A side-mounted bucket seat needs a support under its right flank, which carries half of a 120 kg driver and the seat at 3 g in all, 1.9 kN. Measured back from the front floor bolt and up from the deck, the seat's M8 threads lie at 100 / 145 mm and 300 / 118 mm, the floor's M8 bolts at 0 and 380 mm, 26 mm inward of the flank, and the lap belt's M8 anchor at 360 / 55 mm, pulling up and 18 degrees forward. The seat must also fit 35 and 70 mm further forward, a panel stands 13 mm outside the flank and leaves room only for low screw heads, and 20 a year are needed.

The bolts lie in two planes, the seat's flank and the floor, so one bent angle does the job. It is laser-cut from 4 mm S235 and bent once. Of the 13 mm beside the seat, the sheet takes 4 mm and leaves 9 mm for screw heads and the belt's anchor plate.

The upright side works as a beam between the floor bolts. The moment is greatest with the seat 70 mm forward and the whole 1.9 kN at the rear seat screw: 1,900 × 0.23 × 0.15 / 0.38 = 173 N m. The side is about 149 mm high there, so the stress is about 12 MPa.

Each seat screw has a row of three 10 mm holes, 35 mm apart, for the forward positions. The outline is 164 mm high at the front screws and slopes down behind them. The foot is 45 mm wide and turns inward under the seat. The cut edges are broken, as hands reach them.

The part in build123d (millimetres):

```python
"""Right seat mount. x runs back and is 190 at the front floor bolt; y = 0 is the seat's flank and z = 0 the deck."""

import math
from collections import Counter, namedtuple
from build123d import *

EDGE_BREAK, FINGER_HOLE_D = 0.3, 14  # cut edges of sheet that a hand meets, and the smallest hole that counts as such
CLEAR = {3: 3.4, 4: 4.5, 5: 5.5, 6: 6.6, 8: 9, 10: 11}
SEAT_BEAM_X = 190
REAR_BEAM_X = 570
SEAT_HALF_W = 222
SEAT_BOLTS, MOUNT_T, MOUNT_FOOT, MOUNT_X, MOUNT_H = [(290, 145), (490, 118)], 4, 45, (165, 595), 165
SEAT_STEPS = (0, -35, -70)  # rows of holes that bring the seat forward
LAP_ANCHOR = (550, 55)
X, Y, Z = Vector(1, 0, 0), Vector(0, 1, 0), Vector(0, 0, 1)
CUT = Mode.SUBTRACT
Run = namedtuple("Run", "start heading length turn")
Bore = namedtuple("Bore", "at along d depth tap reamed blind", defaults=(0, False, False))


def polar(r, angle, z=0):
    return Vector(r * math.cos(math.radians(angle)), r * math.sin(math.radians(angle)), z)


def tan(angle):
    return math.tan(math.radians(angle))


def heading(v):
    return math.degrees(math.atan2(v.Y, v.X))


def course(corners, closed=False):
    """The straights and arcs of a line through (u, v, radius) corners."""
    points, count = [Vector(*c[:2]) for c in corners], len(corners)
    ways = [(points[(k + 1) % count] - p).normalized() for k, p in enumerate(points)]
    turns = [(heading(ways[k]) - heading(ways[k - 1]) + 180) % 360 - 180 for k in range(count)]
    backs = [c[2] * tan(abs(t) / 2) for c, t in zip(corners, turns)]
    runs = []
    for k in range(count if closed else count - 1):
        n = (k + 1) % count
        start, end = points[k] + ways[k] * backs[k], points[n] - ways[k] * backs[n]
        runs.append(Run(start, heading(ways[k]), (end - start).length, 0))
        if backs[n]:
            runs.append(Run(end, heading(ways[k]), corners[n][2] * math.radians(abs(turns[n])), turns[n]))
    return runs


def on_run(run, share, right=0):
    """Point and heading that share of the way along a run, moved to its right."""
    swept = run.turn * share
    chord = 2 * run.length / math.radians(run.turn) * math.sin(math.radians(swept / 2)) if run.turn else run.length * share
    return run.start + polar(chord, run.heading + swept / 2) + polar(right, run.heading + swept - 90), run.heading + swept


def edges_of(runs, right=0):
    ends = [[on_run(run, share, right)[0] for share in (0, 0.5, 1)] for run in runs]
    return [Edge.make_three_point_arc(*p) if run.turn else Edge.make_line(p[0], p[2]) for run, p in zip(runs, ends)]


def rounded(corners):
    """The face inside (u, v, radius) corners."""
    face = Face(Wire(edges_of(course(corners, closed=True))))
    return face if face.normal_at().Z > 0 else -face


def ribbon(corners, thickness):
    """The section of a sheet whose left face follows the corners."""
    left, right = edges_of(course(corners)), edges_of(course(corners), thickness)
    return Face(Wire([*left, Edge.make_line(left[-1] @ 1, right[-1] @ 1), *right[::-1], Edge.make_line(right[0] @ 0, left[0] @ 0)]))


def half_section(points):
    """A face through (radius, z) points, to be revolved about z."""
    return Face(Wire.make_polygon([(r, 0, z) for r, z in points]))


def plain(at, along, d, depth):
    return Bore(Vector(at), Vector(along), d, depth)


def drill(holes):
    """Cuts holes from the part in hand: threads at their major diameter, blind holes with the drill's point."""
    cutters = []
    for hole in holes:
        r, (m, thread) = hole.d / 2, hole.tap or (hole.d, hole.depth)
        outline = [(0, -2), (m / 2, -2), (m / 2, thread), *([(r, thread), (r, hole.depth)] if thread < hole.depth else []), (0, hole.depth + 0.6 * r * hole.blind)]
        cutters.append(Solid.revolve(half_section(outline), 360, Axis.Z).moved(Plane(hole.at, z_dir=hole.along).location))
    if cutters:
        add(cutters, mode=CUT)


def break_edges(part, thickness):
    """Chamfers the outline and the openings of the sheet in hand, on both faces; screw holes stay square under their heads."""
    skins = [face for face in part.faces() if 2 * face.area > thickness * sum(edge.length for edge in face.edges())]
    rims = Counter(edge for face in skins for wire in face.wires() if wire.length > math.pi * FINGER_HOLE_D for edge in wire.edges())
    chamfer([edge for edge, count in rims.items() if count == 1], EDGE_BREAK)


MOUNT_BOLT_Y = SEAT_HALF_W + MOUNT_T - MOUNT_FOOT + 15
MOUNT_BOLTS_X = (SEAT_BEAM_X, REAR_BEAM_X)
MOUNT_LINE = [(-MOUNT_T, MOUNT_H, 0), (-MOUNT_T, 0, 2 * MOUNT_T), (MOUNT_FOOT - MOUNT_T, 0, 0)][::-1]
side = 1

with BuildPart() as part:
    extrude(Plane.YZ.offset(MOUNT_X[0]) * ribbon(MOUNT_LINE, MOUNT_T), MOUNT_X[1] - MOUNT_X[0], dir=X)
    outline = [(MOUNT_X[0], 0, 0), (MOUNT_X[1], 0, 0), (MOUNT_X[1], 50, 20), (SEAT_BOLTS[1][0] + 25, SEAT_BOLTS[1][1] + 18, 20), (SEAT_BOLTS[0][0] + 25, MOUNT_H - 1, 20),
               (SEAT_BOLTS[0][0] + SEAT_STEPS[-1] - 20, MOUNT_H - 1, 20), (MOUNT_X[0], 50, 20)]
    extrude(Plane.XZ * rounded(outline), MOUNT_FOOT, dir=Y, both=True, mode=Mode.INTERSECT)
    break_edges(part, MOUNT_T)
    drill([plain((x + step, 0, z), -Y, CLEAR[8] + 1, MOUNT_T) for x, z in SEAT_BOLTS for step in SEAT_STEPS] + [plain((LAP_ANCHOR[0], 0, LAP_ANCHOR[1]), -Y, CLEAR[8], MOUNT_T)])
    drill([plain((x, SEAT_HALF_W - MOUNT_BOLT_Y, MOUNT_T), -Z, CLEAR[8] + 1, MOUNT_T) for x in MOUNT_BOLTS_X])
    if side > 0:
        mirror(about=Plane.XZ, mode=Mode.REPLACE)

result = part.part
```
